This plate is the foot of a small desktop robot arm and ties it to the bench. Positions are from the arm's turning axis, heights from the plate's upper face.

1. Four M2.5 threaded posts stand in it on a 58 mm square. Their thin nuts are 5 mm across flats and at most 1.6 mm high. Neither posts nor nuts may stand out below.
2. Two M4 bolts come up through the bench, 28 mm to the left and right of the axis.
3. Four M2.5 rods hang from above, 33 mm ahead and 15 mm behind, each 5 mm off the centreline. Their tips reach 1.5 mm below the upper face.
4. A servo hangs 2 mm above the upper face.
5. The arm tries to tip the foot over its edge with 0.35 N m.
6. It must not rock on a slightly uneven bench.
7. Room: 80 × 80 mm. Dry indoor use. One is needed.

A single flat plate with holes is quickest routed from board, and 6 mm MDF is enough: the tipping moment over a 36 mm half-width pulls the bolts with only about 10 N together.

The front rods set the size. At 33 mm from the axis, a 72 mm square leaves 1.65 mm of board outside their 2.7 mm holes.

A hollow of 44 mm, 3.5 mm deep, is cut from below, so the plate stands on its outer part and a bump under the middle can't rock it. The 4.5 mm bolt holes lie 3.75 mm outside the hollow, where the board keeps its full thickness under the nuts.

Each post has a pocket above, 6.6 × 5.2 mm, that holds its nut by the flats, so only the lower nut has to be turned. That one sits in an 8 mm socket. Both are 1.6 mm deep, which hides the thin nuts and leaves 2.8 mm of board between them.

The part in CadQuery (millimetres):

```python
"""Bottom plate. Its underside is at z = 0 and its upper face, the brief's datum, at z = 6; x points ahead."""

import cadquery as cq

BOARD = 6
CORNER = 1.6  # inside corners take a 3 mm router bit
CLEAR_M25 = 2.7
NUT_POCKET = (6.6, 5.2)  # holds an M2.5 nut by its flats
SERVO_MID = 9  # from the shaft to the middle of the body
EAR_PITCH = (48, 10)
BASE = 72
BASE_R = 3
POST_PITCH = 58
BENCH_HOLE, BENCH_PITCH = 4.5, 56  # for M4 bolts from under the bench; a spanner reaches their nuts between the posts
BASE_POCKET_D, BASE_POCKET = 44, 3.5  # the bottom plate is hollowed from below, and stands on its rim
POST_NUT_SINK, POST_SOCKET_D = 1.6, 8  # pockets for the posts' lower nuts


def grid(pitch, middle=(0, 0)):
    return [(middle[0] + i * pitch[0] / 2, middle[1] + k * pitch[1] / 2) for i in (-1, 1) for k in (-1, 1)]


POSTS = grid((POST_PITCH, POST_PITCH))
HANGERS = grid(EAR_PITCH, (SERVO_MID, 0))
BENCH_HOLES = [(0, s * BENCH_PITCH / 2) for s in (-1, 1)]

plate = (
    cq.Workplane("XY")
    .box(BASE, BASE, BOARD, centered=(True, True, False))
    .edges("|Z")
    .fillet(BASE_R)
    .faces("<Z")
    .workplane(origin=(0, 0, 0))
    .hole(BASE_POCKET_D, BASE_POCKET)
    .pushPoints(POSTS)
    .cboreHole(CLEAR_M25, POST_SOCKET_D, POST_NUT_SINK)
)

nut_pockets = (
    cq.Workplane("XY", origin=(0, 0, BOARD))
    .pushPoints(POSTS)
    .rect(*NUT_POCKET)
    .extrude(-POST_NUT_SINK)
    .edges("|Z")
    .fillet(CORNER)
)

plate = (
    plate.cut(nut_pockets)
    .faces(">Z")
    .workplane(origin=(0, 0, 0))
    .pushPoints(HANGERS)
    .hole(CLEAR_M25)
    .pushPoints(BENCH_HOLES)
    .hole(BENCH_HOLE)
)

result = plate
```
